Stator ring for a four-pole servo motor that must not cog. The rings form a stack about 51 mm long, which carries the magnets' flux round behind the winding. At top speed the flux alternates at 150 Hz.

Datum is the ring's centre. An insulating tube of 44.95 mm outside diameter lies in the bore, with the winding inside it. Outside is an aluminium body with a 52.05 mm bore, to which the stack is bonded. The body has a keyway on +x, 3 mm wide and reaching to radius 27 mm; it must set the stack's angle within 0.25°. Rings must also hold to each other before they go in.

Peak torque on the whole stack is 2 N m, and the winding runs at about 100 °C. Quantity: 145,000 a year.

At 145,000 a year a compound die pays. It cuts bore, outline and lug in one stroke, so they are concentric.

The bore is 45 mm and the outside 52 mm, which fills the room with 3.5 mm of steel and leaves 0.025 mm round the stack for glue. There are no teeth, because each would be a place for the magnets to settle.

The flux alternates, so the steel is thin: 0.35 mm M270-35A, a silicon steel with low loss. The strip carries bonding varnish, which joins the rings into a stack.

A lug 2.8 mm wide reaches radius 26.8 mm. Its flanks stand 0.1 mm off the keyway's on each side, which by itself would allow 0.1 / 26.4 = 0.0038 rad = 0.2°. It also backs up the glue: the peak torque is only 2 / 0.0264 = 76 N, shared by the whole stack. Its corners are rounded to 0.2 mm, but its roots to only 0.1 mm. The keyway's edges at the bore are sharp, and roots of 0.2 mm would clear them by only 0.003 mm, so the stack could jam on its way in. Roots of 0.1 mm clear the edges by the full 0.025 mm and leave 0.07 mm of play each way. With the stack pushed aside in its glue gap, that is (0.07 + 0.025) / 26 = 0.0037 rad = 0.2°, within the 0.25° allowed.

CAD program (build123d, mm):

```python
"""Lamination."""

from build123d import *

STACK_OD = 52
STACK_ID = 45
LAMINATION_T = 0.35
LUG_W, LUG_TO, LUG_CORNER = 2.8, 26.8, 0.2  # keys the stack in the body within 0.25 degrees
LUG_ROOT = 0.1  # clears the sharp edges of the body's keyway

with BuildPart() as lamination:
    with BuildSketch() as flat:
        Circle(STACK_OD / 2)
        Rectangle(LUG_TO, LUG_W, align=(Align.MIN, Align.CENTER))
        fillet(flat.vertices().group_by(Axis.X)[-1], LUG_CORNER)
        fillet(flat.vertices().filter_by_position(Axis.X, 0, STACK_OD / 2), LUG_ROOT)
        Circle(STACK_ID / 2, mode=Mode.SUBTRACT)
    extrude(amount=LAMINATION_T)

result = lamination.part
```
